In a small indoor vacuum this part holds the fan's motor upright and leads the air from the impeller to the outlet. Take the fan's axis and the top of the flat inlet plate under it as datum, in mm: screws pass at (24,-30), (-30,24) and (32,22); the impeller, 45 across, spins anticlockwise from above at 10,500 rpm between z 0.8 and 9.1, with its back dished down to z 4.1 inside radius 12; the outlet slots span 35 by 10, centred on x -3 and z 5, in a leaning skin about 66 away toward +y. The motor's front is at z 5.7, its can 20.1 across, 15.1 over flats and 20 long, with a 6.15 boss in front and two recesses 6 wide behind the can at ±y; it weighs 17 g and pulls with 17 N in a 100 g drop. Yearly need: 200,000.

Scroll, duct and motor mount come out of one ABS injection moulding, so the motor's axis and the air's path cannot drift apart.

The wall starts 24.5 mm from the axis at the tongue, 2 mm off the impeller, and opens to 27.5 after half a turn. The duct is 36 mm wide and follows the leaning skin, ending 0.5 mm behind it. The ceiling at z 9.9 clears the impeller by 0.8 mm.

The motor sinks into a flatted pocket that stops it turning. Putting the pocket's floor down inside the dished impeller saves height.

Two hooks snap into the recesses behind the can, which saves screws. Each is 1.4 mm thick and 14.5 long, and bends 0.6 mm: 1.5 x 1.4 x 0.6/14.5² = 0.6% strain. They widen toward the root at 3 degrees a side, and windows under the barbs follow those flanks, so the mould needs no slides there.

CAD program (CadQuery, mm):

```python
"""Fan housing. Here the fan's axis stands at (3, 12) and the top of the inlet plate at z 19.6."""

import math
import cadquery as cq

DRAFT = 0.7
SHUT_OFF = 3  # the lean of faces on which the halves of a mould shut
WALL = 1.4  # inner housings
CLEAR = 2.6
SEAT = 1.6
RADIUS, HEIGHT = 82.5, 56
CROWN_R, SHOULDER_R = 170, 38
SHOULDER_X = RADIUS - SHOULDER_R
SHOULDER_Z = HEIGHT - CROWN_R + math.sqrt((CROWN_R - SHOULDER_R) ** 2 - SHOULDER_X**2)
DOME_WALL = 1.8
SEAM_Z = 12
ROOF_Z = 18.2  # underside of the inlet plate
MOTOR_D, MOTOR_FLATS, MOTOR_L, MOTOR_CAP = 20.1, 15.1, 25, 5
MOTOR_BOSS = 6.15
FAN_AT = (3, 12)
FAN_FLOOR, FAN_CEILING, FAN_MOTOR_Z = ROOF_Z + WALL, 29.5, 25.3
POCKET_FLOOR = 1
SCROLL = (24.5, 27.5, 31.5)  # radius at the tongue, after half a turn and after a whole one
TONGUE_R = 2.2
DUCT_W, DUCT_Y = 36, 64
FAN_SCREWS = [(27, -18), (-27, 36), (35, 34)]
HOOK_W, HOOK_BARB, HOOK_GAP = 4, 0.6, 9  # its width at the barb, the barb, and the gap that it stands in
HOOK_Z = FAN_MOTOR_Z + MOTOR_L - MOTOR_CAP + 0.15


def polar(centre, radius, angle):
    """The point at an angle in degrees on a circle."""
    turn = math.radians(angle)
    return centre[0] + radius * math.cos(turn), centre[1] + radius * math.sin(turn)


def peg(spots, d, z0, z1):
    """Round holes, d across."""
    return cq.Workplane(origin=(0, 0, z0)).pushPoints(spots).circle(d / 2).extrude(z1 - z0)


def pad(spot, w, l, z0, z1, taper=DRAFT):
    """An oblong pad or pocket, w by l at z0 and narrowing toward z1."""
    slim = abs(z1 - z0) * math.tan(math.radians(taper))

    def flanks(width, plane):
        half = width / 2
        return section([(-half, z0), (half, z0), (half - slim, z1), (slim - half, z1)], w + l, plane)

    return flanks(w, "XZ").intersect(flanks(l, "YZ")).translate((*spot, 0))


def section(points, depth, plane="XZ"):
    return cq.Workplane(plane).polyline(points).close().extrude(depth, both=True)


def round_roots(body, feature, z, radius):
    """Joins a feature to the body and fillets the inside corners where they meet at height z."""

    def is_root(edge):
        if any(abs(edge.positionAt(t).z - z) > 0.01 for t in (0, 0.5, 1)):
            return False
        middle = cq.Vertex.makeVertex(*edge.positionAt(0.5).toTuple())
        return all(middle.distance(part.val()) < 0.001 for part in (body, feature))

    return body.union(feature).edges().filter(is_root).fillet(radius)


def arm(a, b, width):
    """A round-ended strip from a to b."""
    dx, dy = b[0] - a[0], b[1] - a[1]
    return (
        cq.Workplane(origin=((a[0] + b[0]) / 2, (a[1] + b[1]) / 2, FAN_FLOOR))
        .slot2D(math.hypot(dx, dy) + width, width, math.degrees(math.atan2(dy, dx)))
        .extrude(SEAT)
    )


def dome_body(inset=0.0):
    """The dome as a solid, smaller by inset: a shallow crown that runs tangent into the shoulder."""
    blend = math.degrees(math.acos(SHOULDER_X / (CROWN_R - SHOULDER_R)))
    start = math.degrees(math.asin((SEAM_Z - SHOULDER_Z) / (SHOULDER_R - inset)))
    shoulder, shoulder_r = (SHOULDER_X, SHOULDER_Z), SHOULDER_R - inset
    crown, crown_r = (0, HEIGHT - CROWN_R), CROWN_R - inset
    return (
        cq.Workplane("XZ")
        .moveTo(*polar(shoulder, shoulder_r, start))
        .threePointArc(polar(shoulder, shoulder_r, (start + blend) / 2), polar(shoulder, shoulder_r, blend))
        .threePointArc(polar(crown, crown_r, (blend + 90) / 2), (0, HEIGHT - inset))
        .lineTo(0, SEAM_Z)
        .close()
        .revolve(360, (0, 0), (0, 1))
    )


def scroll(grow, z):
    """The air's way seen from above, larger by grow: a spiral of two arcs, then a duct to the slots."""
    (x, y), (a, b, c) = FAN_AT, SCROLL
    first, first_r = cq.Vector(x, y + (a - b) / 2), (a + b) / 2
    second, second_r = (x, y + (c - b) / 2), (b + c) / 2
    side, end = DUCT_W / 2 + grow, 90 + grow

    # the tongue's rounding, between the duct's wall and the first arc
    wall = (cq.Vector(x, y + a) - cq.Vector(-DUCT_W / 2, DUCT_Y)).normalized()
    inward = cq.Vector(-wall.y, wall.x)
    across = first_r * inward.y - TONGUE_R
    along = math.sqrt((first_r + TONGUE_R) ** 2 - across**2)
    tongue = first + inward * across - wall * along
    to_first = (first - tongue).normalized()
    tongue_r = TONGUE_R - grow
    on_wall = tongue + inward * tongue_r
    on_tip = tongue + (inward + to_first).normalized() * tongue_r
    on_arc = tongue + to_first * tongue_r

    # the duct's other wall
    leave = polar(second, second_r, 18)
    slope = (DUCT_Y - leave[1]) / (DUCT_W / 2 - leave[0])
    outer = polar(second, second_r + grow, 18)

    return (
        cq.Workplane(origin=(0, 0, z))
        .moveTo(on_wall.x, on_wall.y)
        .threePointArc((on_tip.x, on_tip.y), (on_arc.x, on_arc.y))
        .threePointArc((x - first_r - grow, first.y), (x, y - b - grow))
        .threePointArc(polar(second, second_r + grow, -36), outer)
        .lineTo(side, outer[1] + (side - outer[0]) * slope)
        .lineTo(side, end)
        .lineTo(-side, end)
        .lineTo(-side, on_wall.y + (-side - on_wall.x) * wall.y / wall.x)
        .close()
        .val()
    )


def drafted_wall(low, high):
    """The flat or conical face between an edge of an outline and the same edge higher up."""
    if low.geomType() == "LINE":
        corners = [low.startPoint(), low.endPoint(), high.endPoint(), high.startPoint()]
        return cq.Face.makeFromWires(cq.Wire.makePolygon(corners, close=True))
    centre = low.arcCenter()
    profile = cq.Wire.makePolygon([centre, low.startPoint(), high.startPoint(), high.arcCenter()], close=True)
    sweep = math.degrees(low.Length() / low.radius())
    sector = cq.Solid.revolve(profile, [], sweep, centre, centre + low.normal())
    return cq.Workplane(obj=sector).faces("%CONE").val()


def scroll_block(grow, z0, z1):
    """The scroll from z0 up to z1, drafted so that it narrows on the way."""
    slim = (z1 - z0) * math.tan(math.radians(DRAFT))
    low, high = scroll(grow, z0), scroll(grow - slim, z1)
    faces = [drafted_wall(a, b) for a, b in zip(low.Edges(), high.Edges())]
    faces += [cq.Face.makeFromWires(low), cq.Face.makeFromWires(high)]
    return cq.Workplane(obj=cq.Solid.makeSolid(cq.Shell.makeShell(faces)))


def fan_ears():
    """Lugs from the scroll's wall to its three screws."""
    ears = arm(FAN_AT, FAN_SCREWS[0], 7.6)
    for spot in FAN_SCREWS[1:]:
        ears = ears.union(arm(FAN_AT, spot, 7.6))
    return ears


def motor_block(grow, z0, z1, taper=DRAFT):
    """The motor's outline, larger by grow at z0 and narrowing toward z1."""
    radius = MOTOR_D / 2 + grow
    slim = abs(z1 - z0) * math.tan(math.radians(taper))
    (low, r0), (high, r1) = sorted([(z0, radius), (z1, radius - slim)])
    round_part = cq.Solid.makeCone(r0, r1, high - low, cq.Vector(*FAN_AT, low), cq.Vector(0, 0, 1))
    flats = pad(FAN_AT, MOTOR_FLATS + 2 * grow, MOTOR_D + 10, z0, z1, taper)
    return cq.Workplane(obj=round_part).intersect(flats)


def hook_taper(z0, z1):
    """A hook widens toward its root, and the window under it runs on with its flanks: the mould's halves shut off on them."""
    lean = math.tan(math.radians(SHUT_OFF))
    corners = ((-1, z0), (1, z0), (1, z1), (-1, z1))
    return section([(side * (HOOK_W / 2 + (HOOK_Z - z) * lean), z) for side, z in corners], MOTOR_D)


def hook_windows():
    """Room under the two barbs, open through the pocket's floor."""
    low, edge = FAN_MOTOR_Z - 2, MOTOR_D / 2
    inner, lean = edge - HOOK_BARB - 0.5, (HOOK_Z - low) * math.tan(math.radians(SHUT_OFF))
    return (
        section([(inner - lean, low), (edge + 0.3, low), (edge + 0.08, HOOK_Z), (inner, HOOK_Z)], HOOK_GAP, "YZ")
        .intersect(hook_taper(low, HOOK_Z))
        .mirror("XZ", union=True)
        .translate((*FAN_AT, 0))
    )


def fan_limit():
    """The duct ends just behind the slots."""
    return dome_body(DOME_WALL + 0.5)


def fan_room():
    room = scroll_block(0, FAN_FLOOR, FAN_CEILING).faces(">Z").edges().fillet(0.6)
    room = room.cut(motor_block(WALL + 0.2, FAN_CEILING, FAN_MOTOR_Z - POCKET_FLOOR))
    return room.newObject(room.faces(">Z").val().innerWires()[0].Edges()).fillet(WALL / 2)


top, edge = FAN_CEILING + WALL, MOTOR_D / 2

hook = (
    pad((0, edge + 0.4), HOOK_GAP, 2.4, top - 0.1, HOOK_Z + 2.2, taper=0.55)
    .intersect(hook_taper(top - 0.1, HOOK_Z + 2.2))
    .cut(
        section(
            [
                (edge - HOOK_BARB, HOOK_Z),
                (edge - HOOK_BARB, HOOK_Z + 0.5),
                (edge + 0.5, HOOK_Z + 2.3),
                (0, HOOK_Z + 2.3),
                (0, HOOK_Z),
            ],
            HOOK_W,
            "YZ",
        )
    )
)

housing = scroll_block(WALL, FAN_FLOOR, top)
housing = round_roots(housing, fan_ears(), FAN_FLOOR + SEAT, WALL / 2)
housing = housing.intersect(fan_limit())
housing = round_roots(housing, motor_block(WALL + 0.3, top - 0.1, top + 9), top, WALL / 2)
housing = housing.cut(pad(FAN_AT, HOOK_GAP, MOTOR_D + 6, top, top + 10, taper=-DRAFT))
housing = housing.cut(fan_room())

pocket = motor_block(0.04, FAN_MOTOR_Z, top + 9, taper=-0.55).faces("<Z").edges().fillet(WALL / 2)
housing = housing.cut(pocket)

for angle in (0, 180):
    housing = housing.union(hook.rotate((0, 0, 0), (0, 0, 1), angle).translate((*FAN_AT, 0)))

# the outer roots of the hooks
housing = (
    housing.edges("|X")
    .filter(lambda e: abs(e.Center().z - top) < 0.01 and abs(abs(e.Center().y - FAN_AT[1]) - edge - 1.6) < 0.01)
    .fillet(WALL / 2)
)
housing = housing.cut(hook_windows())
housing = housing.cut(peg([FAN_AT], MOTOR_BOSS + 0.1, FAN_MOTOR_Z - POCKET_FLOOR, FAN_MOTOR_Z))
housing = housing.cut(peg(FAN_SCREWS, CLEAR, FAN_FLOOR, FAN_FLOOR + SEAT))

result = housing
```
